Right side plate of the outer boom section on a demolition robot. It ties five pivots together. Datum: the inner pivot; u along the boom, v toward its back.

- Tubes 70 mm outside are welded through it at (0, 0), (160, -215), (-30, 190), (760, 10) and (895, 0).
- At (160, -215) the folding cylinder pushes with 63 kN on this plate and pulls with 43 kN. At (-30, 190) the tool cylinder is anchored.
- The tool and its load bend the box with up to 22 kN m at u 740.
- Inner face 50 mm from the boom's middle. Neighbouring forks and rockers swing past with inner faces at 63 mm.
- Box top and bottom plates, 100 mm wide, are welded between this plate and its partner, with 6 mm fillets outside.
- Hammering throughout its life; 30 a year.

Five pivots in one plane ask for one plate: all levers are then cut in a single laser run, and no seam crosses the load path. I choose 10 mm S355, which leaves 3 mm to the forks and rockers.

Four pivots get an eye of 47 to 52 mm radius; the fifth, at u 760, lies within the plate. At the heel, 12.8 mm of plate is left each side of the 70.4 mm hole, so the pull gives 43,000 / (2 × 12.8 × 10) = 168 MPa, before the welded tube's help. The 0.4 mm of play is for welding; the bores are finished in line afterwards.

Between the eyes the edges run nearly straight, with large corner radii, mostly 100 to 300 mm, because a sharp inside corner would start a crack under hammering. One inside corner, at (790, -45), has no radius: the edge turns there by only 4°, which hardly raises the stress. The plate is about 154 mm deep at u 305 and tapers toward the tool. Closed into a box by 8 mm plates, it sees about 220 MPa at u 740.

CAD program (build123d, mm):

```python
"""Boom three side."""

import math
from build123d import *

WELD_GAP = 0.4  # a cut hole over the collar or boss that is welded into it
PIN = 40
BIG_PIN = 50
HUB_D = {PIN: 70, BIG_PIN: 85}  # collars and bosses
BOOM_T = 10
BOOM3_L = 895
HEEL, TILT_CYLINDER_PIN, ROCKER_PIVOT = (160, -215), (-30, 190), (760, 10)
BOOM3_BELLY, BOOM3_BACK = [(225, -135), (305, -70), (790, -45)], [(650, 76), (215, 76), (70, 140)]


def outline(*corners):
    """A face through corners, anticlockwise: (x, y) is sharp, (x, y, r) an eye of radius r about that point, (x, y, -r) a corner rounded by r."""
    spots = [(Vector(c[0], c[1]), c[2] if len(c) > 2 else 0) for c in corners]
    runs = []
    for (a, ra), (b, rb) in zip(spots, spots[1:] + spots[:1]):
        ra, rb, along = max(ra, 0), max(rb, 0), (b - a).normalized()
        lean = (ra - rb) / (b - a).length
        out = along * lean + Vector(along.Y, -along.X) * math.sqrt(1 - lean**2)
        runs.append([a + out * ra, b + out * rb, Vector(-out.Y, out.X)])
    arcs = []
    for (_, r), before, after in zip(spots, runs[-1:] + runs[:-1], runs):
        if r < 0:
            back = -r * math.tan(math.radians(before[2].get_angle(after[2])) / 2)
            before[1], after[0] = before[1] - before[2] * back, after[0] + after[2] * back
        if r:
            arcs.append(Edge.make_tangent_arc(before[1], before[2], after[0]))
    return Face(Wire([Edge.make_line(a, b) for a, b, _ in runs] + arcs))


def holes(d, *spots):
    with Locations(*spots):
        Circle(d / 2, mode=Mode.SUBTRACT)


def seats(pin, *spots):
    """Holes for welded collars or bosses."""
    holes(HUB_D[pin] + WELD_GAP, *spots)


with BuildPart() as side:
    with BuildSketch():
        add(outline((0, 0, 52), (70, -90, -70), (*HEEL, 48), (*BOOM3_BELLY[0], -150), (*BOOM3_BELLY[1], -150), BOOM3_BELLY[2], (BOOM3_L, 0, 47),
                    (*BOOM3_BACK[0], -300), (*BOOM3_BACK[1], -300), (*BOOM3_BACK[2], -100), (*TILT_CYLINDER_PIN, 48)))
        seats(PIN, (0, 0), HEEL, TILT_CYLINDER_PIN, ROCKER_PIVOT, (BOOM3_L, 0))
    extrude(amount=BOOM_T)

result = side.part
```
